- Purpose: close the top of a small quadcopter's swinging arm, keep its motor down and its leads in.
- Datum: the arm's pivot axis, x along the arm, z above the floor, mm.
- The arm meets it at z 16.4. The arm's beam is 5.2 wide; its channel is 3.1 wide beyond x 7.43 and narrower before it.
- The arm's bearing sleeve, 5.1 across, turns on a fixed post. It is centred 0.1 off the pivot axis, toward 23° anticlockwise from x, and rises to z 19.6. The arm turns under a fixed face at z 19.7, inside a curved wall of radius 4.40 that ends in a stop on the radius at -38°.
- A sprung loop on the arm stands beyond the motor, 4.3 from its axis, with an opening 3.1 wide at the top, up to z 18.65.
- Motor: 6.0 across at x 16.1, top at z 24.1, with a 2.2 nose. It warms in use.
- The propeller's hub turns above z 25.8.
- The arm's sprung finger stands at 207° anticlockwise from x, 2.7 wide at z 16.4, up to z 19.5, and must bend freely.
- The motor lifts with up to 0.14 N.
- 800,000 a year, fitted by hand without tools.

Fitting by hand points to a snap, so the cover is an ABS moulding with a hook at one end and a tongue near the middle. The hook stands 4.62 mm from the motor's axis and catches the loop by about 0.3 mm. The tongue is 3.0 mm wide and drops 0.8 mm into the beam's channel. It bears against the step at x 7.43, so the cover can't slide back and free the hook.

Over the motor, a lip at z 24.25 leaves 0.15 mm above the can and stops it from lifting out. A 3.2 mm hole clears the motor's nose. Four windows, 3.4 mm wide, open the can to the air; they break out at the top, outside the ring that holds the motor, so the tool forms them without slides. The top ends at z 25.3, half a millimetre under the hub. At the pivot the cover fits round the sleeve, leaves the finger free, stays 0.1 mm under the fixed face and meets the stop with a heel.

CAD program (build123d, mm):

```python
"""Arm cover."""

import functools
import math
from build123d import *

ARM = 16.1  # pivot to rotor
DRAFT = 1
SLOPE = math.tan(math.radians(DRAFT))
CROWN_R = 5.3
DRUM_R = 4.25
STOP_AT = -38  # the curved wall's end and the arm's heel meet on this radius, so the stop pushes along the wall
PIVOT_PLAY = 0.2
SLEEVE_D = 5.1
FINGER_AT = 207
FINGER_ROWS = [(13.7, 1.15, 3.8), (13.9, 1, 3.7), (14.4, 0.94, 3.4), (19.5, 0.94, 1.6)]  # height, thickness, width
FINGER_W = FINGER_ROWS[0][2]
DETENT_AT = 203
ARM_SEAM = 16.4
ARM_TOP = 19.6
BEAM_W = 5.2
ARM_WALL = 1.05
POD_R = 4.1
POD_TOP = 25.3
WINDOW_W, WINDOW_SILL, WINDOW_CORNER = 3.4, 20.7, 0.8
HOOK_W = 2.9
HOOK_OUT = 4.62
HOOK_BASE = 16.9
HOOK_TOP = 18.55
TONGUE_X = 8
TONGUE_DEPTH = 0.8
DIMPLE_D, DIMPLE_DEPTH = 0.8, 0.2  # on top of the beam
MOTOR_D = 6
MOTOR_NOSE_D = 2.2
MOTOR_LIP = POD_TOP - ARM_WALL
ON_BASE = (Align.CENTER, Align.CENTER, Align.MIN)


def polar(radius, angle):
    return radius * math.cos(math.radians(angle)), radius * math.sin(math.radians(angle))


SLEEVE_AT = polar(-PIVOT_PLAY / 2, DETENT_AT)  # off centre: the finger presses the bore against the post, and the play costs it none of its preload


def turned(profile, arc=(0, 360), x=0):
    """A body of revolution about a vertical axis at x, from (radius, z) points."""
    with BuildPart() as ring:
        with BuildSketch(Plane.XZ.rotated((0, 0, arc[0]))):
            Polygon(*profile, align=None)
        revolve(axis=Axis.Z, revolution_arc=arc[1] - arc[0])
    return ring.part.moved(Pos(x, 0, 0))


def sector(inner, outer, z0, z1, arc=(0, 360), x=0):
    return turned([(inner, z0), (outer, z0), (outer, z1), (inner, z1)], arc, x)


def block(x0, x1, y0, y1, z0, z1, draft=DRAFT):
    """A box with its full size at z0, which narrows toward z1."""
    with BuildPart() as box:
        with BuildSketch(Plane((0, 0, z0), x_dir=(1, 0, 0), z_dir=(0, 0, z1 - z0))):
            with Locations(((x0 + x1) / 2, math.copysign(1, z1 - z0) * (y0 + y1) / 2)):
                Rectangle(x1 - x0, y1 - y0)
        extrude(amount=abs(z1 - z0), taper=draft)
    return box.part


def past_stop(z0, z1, draft=0.6):
    """What lies on the arm's side of the open stop's face, with draft from z0 to z1."""
    return block(0, 2 * CROWN_R, 0, CROWN_R, z0, z1, draft).rotate(Axis.Z, STOP_AT)


def beam(inset, z):
    """The beam from the arm's seam to z."""
    return block(0, ARM, inset - BEAM_W / 2, BEAM_W / 2 - inset, ARM_SEAM, z)


def drum(inset, z):
    radius = DRUM_R - inset
    return turned([(0, ARM_SEAM), (radius, ARM_SEAM), (radius - abs(z - ARM_SEAM) * SLOPE, z), (0, z)])


def heel(reach, z):
    """The gusset between beam and drum whose face meets the open stop, from the arm's seam to z."""
    return turned([(0, ARM_SEAM), (reach, ARM_SEAM), (reach - abs(z - ARM_SEAM) * SLOPE, z), (0, z)], (STOP_AT - 5, -20)) & past_stop(ARM_SEAM, z)


@functools.cache
def cover_room():
    """The inside of an arm cover."""
    with BuildPart() as room:
        add(beam(ARM_WALL + 0.35, ARM_TOP - ARM_WALL))  # stouter sides than the arm's, as no lead runs here
        add(sector(0, POD_R - 0.05, ARM_SEAM, ARM_TOP, x=ARM), mode=Mode.SUBTRACT)
        add(sector(0, DRUM_R, ARM_SEAM, ARM_TOP), mode=Mode.SUBTRACT)  # the drum's wall runs on across the beam
        add(drum(ARM_WALL, ARM_TOP - ARM_WALL))
        with Locations((*SLEEVE_AT, ARM_SEAM)):  # fits over the arm's sleeve
            Cone(SLEEVE_D / 2 + 0.1, SLEEVE_D / 2, ARM_TOP - ARM_SEAM, align=ON_BASE)
        gap = FINGER_W / 2
        add(block(0, DRUM_R + 0.5, -gap, gap, ARM_SEAM, ARM_TOP, 5).rotate(Axis.Z, FINGER_AT))  # room for the detent's finger
        add(turned([(0, ARM_SEAM), (MOTOR_D / 2 + 0.2, ARM_SEAM), (MOTOR_D / 2 + 0.075, ARM_SEAM + 0.3), (MOTOR_D / 2, MOTOR_LIP), (0, MOTOR_LIP)], x=ARM))
    return room.part


def hook():
    with BuildPart() as barb:
        add(turned([(POD_R - 0.1, HOOK_BASE), (HOOK_OUT, HOOK_TOP - 0.4), (HOOK_OUT, HOOK_TOP), (POD_R - 0.1, HOOK_TOP)], (-45, 45), ARM))
        add(block(ARM, ARM + 2 * POD_R, -HOOK_W / 2, HOOK_W / 2, ARM_SEAM, ARM_TOP, 0), mode=Mode.INTERSECT)
    return barb.part


@functools.cache
def make_arm_cover():
    with BuildPart() as windows:  # formed from above, outside the ring that holds the motor down
        with BuildSketch(Plane.YZ) as opening:
            Polygon((-WINDOW_W / 2, WINDOW_SILL), (WINDOW_W / 2, WINDOW_SILL), (WINDOW_W / 2 + 0.08, POD_TOP + 1), (-WINDOW_W / 2 - 0.08, POD_TOP + 1), align=None)
            fillet(opening.vertices().group_by(Axis.Y)[0], WINDOW_CORNER)
        extrude(amount=2 * POD_R)
        add(sector(0, MOTOR_D / 2 - 0.05, ARM_TOP, POD_TOP + 2), mode=Mode.SUBTRACT)
    with BuildPart() as cover:
        add(turned([(0, ARM_SEAM), (POD_R, ARM_SEAM), (POD_R - 0.09, POD_TOP), (0, POD_TOP)], x=ARM))
        fillet(cover.edges().group_by(Axis.Z)[-1], 0.4)
        with Locations((ARM, 0)):
            with PolarLocations(0, 4, 45):
                add(windows.part, mode=Mode.SUBTRACT)
        add(beam(0, ARM_TOP))
        add(drum(0, ARM_TOP))
        add(heel(CROWN_R, ARM_TOP))
        add(hook())
        add(cover_room(), mode=Mode.SUBTRACT)
        add(sector(0, MOTOR_NOSE_D / 2 + 0.5, ARM_TOP, POD_TOP, x=ARM), mode=Mode.SUBTRACT)
        with BuildSketch(Plane.YZ.offset(TONGUE_X)):  # a cross rib whose tongue locates it in the beam and keeps the leads down
            face, roof = BEAM_W / 2 - ARM_WALL - 0.05, ARM_TOP - ARM_WALL / 2
            half = [(face + 0.3, roof), (face + 0.3, ARM_SEAM), (face, ARM_SEAM), (face, ARM_SEAM - TONGUE_DEPTH + 0.3), (face - 0.25, ARM_SEAM - TONGUE_DEPTH)]
            Polygon(*half, *[(-y, z) for y, z in half[::-1]], align=None)
        extrude(amount=ARM_WALL / 2, both=True)
        add(sector(0, DIMPLE_D / 2, ARM_TOP - DIMPLE_DEPTH, ARM_TOP, x=TONGUE_X), mode=Mode.SUBTRACT)
    return cover.part


result = make_arm_cover()
```
